- Job: the soft top layer of a heat press's table. It lets shirt seams sink in, so that the hot plate presses the print around them.
- Below: a firm silicone mat, 380 x 380 mm with 6 mm corner radii, lying flat on the table.
- Above: a flat hot plate of the same outline, directly over the mat. Its shut height over the mat can be set from 4 to 46 mm.
- Load: 1.5 kN spread over the face, about 150 times a day; 2.8 kN if the press is forced shut.
- Heat: up to 220 °C at the plate, with only a shirt between.
- It must lift off by hand for cleaning or replacement.
- Quantity: 10,000 a year.

The pad must be soft at very low pressure: 1.5 kN over 380 x 380 mm is only 10 kPa. Solid rubber would hardly yield to a seam, so I use silicone sponge, which also stands the heat.

It is 12 mm thick, to give a seam depth to sink into. The adjustable shut height takes this up.

The outline follows mat and plate, 380 mm square with 6 mm corners, so the whole hot face has support and no edge hangs over. There are no holes or fixings: the pad lies loose and lifts off.

A flat shape with one outline is cut from sheet on a steel-rule die.

The model, in CadQuery:

```python
"""Foam pad."""

import cadquery as cq

PLATEN = 380
PLATEN_R = 6
PAD_T = 12

thickness = PAD_T

result = (
    cq.Workplane("XY")
    .rect(PLATEN, PLATEN)
    .extrude(thickness)
    .edges("|Z")
    .fillet(PLATEN_R)
)
```
